Motor currents of 40 A at 440 V are made and broken between pairs of these contact tips, up to 200 times an hour, with two pairs in series in each of three poles. One tip of a pair sits on a fixed copper strip 8.2 mm wide and the other on a moving copper bridge 10 mm wide, both centred 4 mm from the copper's end; they open 4 mm apart, meet squarely, and are pressed together with 8.2 N when closed. The bridge's drive runs on 2 mm after the tips touch, which is all the wear that a pair may use up, and the tips must not weld in normal starting; the plan calls for 2.4 million a year.

Frequent motor starts tend to weld contacts, so the material is silver with tin oxide, which resists that. It is brittle and hard to form, but a plain block can be pressed from powder and sintered in millions.

The thickness follows from wear. When the 2 mm of overtravel is used up, each tip of a pair has lost about 1 mm. At 1.5 mm thick it still has 0.5 mm over the copper, so silver still meets silver, not copper.

A 7 mm square leaves 0.6 mm of the strip on each side and 0.5 mm at its end, which gives the braze an edge to settle on. The corners are rounded to 1 mm. A larger tip would cost silver: twelve of 72 mm³ already weigh about 9 g.

Braze wets the oxide poorly, so the back has 20 µm of fine silver. The square fits at every quarter turn, and the same tip serves strip and bridge.

The model, in FreeCAD:

```python
"""Main tip."""

import FreeCAD as App
import Part
from FreeCAD import Vector

TIP_W = 7
TIP_T = 1.5

tip = Part.makeBox(TIP_W, TIP_W, TIP_T, Vector(-TIP_W / 2, -TIP_W / 2, 0))
corners = [
    e for e in tip.Edges
    if e.BoundBox.ZLength > TIP_T / 2
]
result = tip.makeFillet(1, corners)
Part.show(result)
```
